This skin closes the port half of the flooded nose of an underwater vehicle, 530 mm across, from the hull's end (datum) to a tip at 585 mm. It lies on a bulkhead flange of 260 mm radius with M5 threads 17 mm ahead, at 22.5°, 67.5°, 112.5° and 157.5° from the top, and on a tow rod's shoulder with two M5 threads 31 mm off the axis; all screws pass bushes with 10 mm shanks. Two seam straps, 226 mm ahead, take screws 20 mm from the seam. It must clear the rod's 36 mm neck, 35 mm fin stocks at 45° and 135°, 220 mm ahead, a sonar face 76 mm wide and 60 mm high, centred 80 mm below the axis, and half of a keel hatch 204 x 110 mm, starting at 246 mm. Speed is 3.6 m/s, temperature swing 45 K, and four are needed a year.

The nose floods, so the skin carries only flow: ½ x 1,025 x 3.6² = 6.6 kPa. ABS, 5 mm thick and thermoformed, is enough, and four a year justify no more than a simple mould. A whole nose would be 585 mm deep over a 530 mm opening; a half is only 265 mm deep, so the sheet thins less.

The shape runs straight for 270 mm, then closes in a 315 mm ellipse. Between tip and bulkhead screws lie 566 mm, over which ABS outgrows the aluminium inside by about 1.7 mm in 45 K. The tip holes are therefore close, 10.5 mm, and the bulkhead holes 13.5 mm, which lets the skin slide 1.75 mm each way. A 2 mm gap at the hull takes the same movement.

Stock holes are 42 mm and the sonar window is 68 x 86 mm, shared with the other half. The seam edge stands back 0.4 mm. An 8 mm hole near the top lets air out.

The model, in FreeCAD:

```python
"""Port nose fairing."""

import math

import FreeCAD as App
import Part
from FreeCAD import Vector

VENT = 4  # every flooded hollow lets its air out at the top


def polar(r, angle):
    return r * math.cos(math.radians(angle)), r * math.sin(math.radians(angle))


def on_rim(r, angles, z):
    """Places on the rim, each a point and the way out of the metal."""
    return [(Vector(*polar(r, a), z), Vector(*polar(1, a), 0)) for a in angles]


HULL_R = 265
SECTION = 840  # three equal sections
HULL_X = [850 + k * SECTION for k in range(4)]
SKIN = 5
SEAM = 0.4  # a fairing's trimmed edge stands back this far
SLIP_GAP = 2  # between a fairing and the hull: room for the ABS to grow by 45 K
NOSE_SHOULDER, NOSE_LENGTH = 270, 315
CROSS = (45, 135, 225, 315)


def nose_z(r, under=0.0):
    """How far ahead of the hull the nose, or a surface that lies under it, has narrowed to r."""
    return NOSE_SHOULDER + (NOSE_LENGTH - under) * math.sqrt(1 - (r / (HULL_R - under)) ** 2)


FAIRING_ANGLES = [22.5 + 45 * k for k in range(8)]
FAIRING_SCREW_Z = 17
BOW_X = 3590
TOW_NECK = 36
TOW_FLAT = 40
TIP_SCREW_R = 31
NOSE_VENT_Z = 45
OBSTACLE_SIZE, SONAR_BLOCK = (100, 76, 60), (68, 40, 30)  # the sonar hangs under the tow rod, its face in a window of the nose
OBSTACLE_TOP, SONAR_WINDOW, SONAR_WINDOW_CORNER = -TOW_FLAT / 2 - SONAR_BLOCK[2], (68, 86), 5
SONAR_Z = OBSTACLE_TOP - OBSTACLE_SIZE[2] / 2
STOCK_HOLE = 42
CLOSE_HOLE = 10.5
SLIP_HOLE = 13.5
NOSE_HATCH = ((3616, 3820), 110)
SKIN_HATCH_CORNER = 15
STRAP_SCREW_Y = (-20, 20)
NOSE_STRAP_X = 3596
TIP_SLOPE = math.atan(NOSE_LENGTH**2 * TIP_SCREW_R / HULL_R**2 / (nose_z(TIP_SCREW_R) - NOSE_SHOULDER))
TIP_SCREWS = [
    (Vector(*polar(TIP_SCREW_R, a), nose_z(TIP_SCREW_R)), Vector(*polar(math.sin(TIP_SLOPE), a), math.cos(TIP_SLOPE)))
    for a in CROSS
]


def drill(places, d, depth):
    """Cutters for equal holes, each starting just outside the face."""
    return [Part.makeCylinder(d / 2, depth + 0.4, point + way * 0.4, way * -1) for point, way in places]


def nose_body(under=0.0, start=0.0):
    """The solid nose about Z, from the hull's end."""
    r = HULL_R - under
    tip = Vector(0, 0, nose_z(0, under))
    shoulder = Vector(r, 0, NOSE_SHOULDER)
    ellipse = Part.Ellipse(tip, shoulder, Vector(0, 0, NOSE_SHOULDER))
    curve = Part.ArcOfEllipse(ellipse, 0, math.pi / 2).toShape()
    sides = Part.makePolygon([shoulder, Vector(r, 0, start), Vector(0, 0, start), tip])
    section = Part.Face(Part.Wire([curve] + sides.Edges))
    return section.revolve(Vector(0, 0, 0), Vector(0, 0, 1), 360)


NOSE_SCREWS = on_rim(HULL_R, FAIRING_ANGLES, FAIRING_SCREW_Z)
# distances round the skin from the seam, at the top and at the bottom
STRAP_SCREWS = on_rim(
    HULL_R,
    [angle + math.degrees(y / HULL_R) for angle in (0, 180) for y in STRAP_SCREW_Y],
    NOSE_STRAP_X - HULL_X[-1],
)


def nose_holes():
    """The last lies on the seam, round the tow rod"""

    def half(places):
        return [p for p in places if p[0].y < 0]

    return [
        *drill(half(NOSE_SCREWS), SLIP_HOLE, SKIN + 2),
        *drill(half(TIP_SCREWS), CLOSE_HOLE, SKIN + 2),
        *drill(half(STRAP_SCREWS), CLOSE_HOLE, SKIN + 2),
        *drill(half(on_rim(HULL_R, CROSS, BOW_X - HULL_X[-1])), STOCK_HOLE, 20),
        *drill(half(on_rim(HULL_R, (-3, 3), NOSE_VENT_Z)), 2 * VENT, 10),
        *drill([(Vector(0, 0, nose_z(0) + 1), Vector(0, 0, 1))], TOW_NECK + 1, 10),
    ]


def round_long_edges(box, corner):
    """Rounds the four edges that run through the skin."""
    return box.makeFillet(corner, [e for e in box.Edges if abs(e.Length - 2 * HULL_R) < 1e-6])


def sonar_window():
    x, y = SONAR_WINDOW
    box = Part.makeBox(x, y, 2 * HULL_R, Vector(SONAR_Z - x / 2, -y / 2, NOSE_SHOULDER))
    return round_long_edges(box, SONAR_WINDOW_CORNER)


def nose_opening():
    (x0, x1), across = NOSE_HATCH
    width = across + 2 * SEAM
    box = Part.makeBox(
        2 * HULL_R, width, x1 - x0 + 2 * SEAM,
        Vector(-2 * HULL_R, -width / 2, x0 - SEAM - HULL_X[-1]),
    )
    return round_long_edges(box, SKIN_HATCH_CORNER + SEAM)


fairing = nose_body(0, SLIP_GAP)
fairing = fairing.cut(Part.makeBox(4 * HULL_R, 2 * HULL_R, 2 * nose_z(0), Vector(-2 * HULL_R, -SEAM, 0)))
fairing = fairing.cut(nose_body(SKIN, -1))
for cutter in [*nose_holes(), sonar_window(), nose_opening()]:
    fairing = fairing.cut(cutter)

result = fairing
Part.show(result)
```
